A clear lid of 0.23 kg turns on this pin at the back of a bench heater. Take the middle of the hinge as zero and measure along its axis.

The fixed knuckles and the lid's two lugs alternate out to 91 mm each side, the lugs lying between 31.75 and 66.25 mm. All have a 4.25 mm wide seat for the pin. The fixed part also has a slot across the seat at 79 mm each side, 1.4 mm wide and 11 mm long, for whatever keeps the pin in place. The pin is pushed in from one end by hand and must come out again for service.

The worst load comes when a finger pushes the open lid against its stop, about 170 N across the pin. It gets ethanol and damp, and nobody will oil it. Quantity: 1,000 a year.

Damp and ethanol without oil call for stainless steel. Hard 301 wire comes straight at 4 mm, which leaves 0.25 mm in the seats, so only the ends need turning.

Strength is no issue: 170 N over 12.6 mm² is 13.5 MPa in shear, even if one lug face took it all. Bending counts for more. At worst the whole load presses on the middle of one lug, and the knuckles hold the pin 35 mm apart: 170 × 35 / 4 = 1,490 N·mm, over a section modulus of 6.28 mm³, is 237 MPa. Hard 301 yields at over 900 MPa.

The pin is 166 mm long, so its ends lie 83 mm out, inside the knuckles. At 79 mm each side a groove, 0.65 mm wide and 3.2 mm across its floor, takes a standard E-clip that sits in the slot and pulls off for service. Both ends are alike, so it goes in either way round, and 0.5 mm chamfers lead it through the seats.

CAD program (OpenSCAD, mm):

```openscad
// Hinge pin.

$fn = 96;

SIDES = [-1, 1];
PIN_D = 4;
PIN_LONG = 166;
PIN_CHAMFER = 0.5;
END_SLOT = 79;
CLIP_GROOVE = [3.2, 0.65];  // diameter at the bottom, width


module tube(outside, bore, high) {
    eps = 0.01;
    difference() {
        cylinder(d = outside, h = high);
        translate([0, 0, -eps])
            cylinder(d = bore, h = high + 2 * eps);
    }
}


module chamfered_pin(d, long, c) {
    r = d / 2;
    rotate_extrude()
        polygon([
            [0, -long / 2],
            [r - c, -long / 2],
            [r, -long / 2 + c],
            [r, long / 2 - c],
            [r - c, long / 2],
            [0, long / 2]
        ]);
}


difference() {
    chamfered_pin(PIN_D, PIN_LONG, PIN_CHAMFER);
    for (side = SIDES)
        translate([0, 0, side * END_SLOT - CLIP_GROOVE[1] / 2])
            tube(PIN_D + 1, CLIP_GROOVE[0], CLIP_GROOVE[1]);
}
```
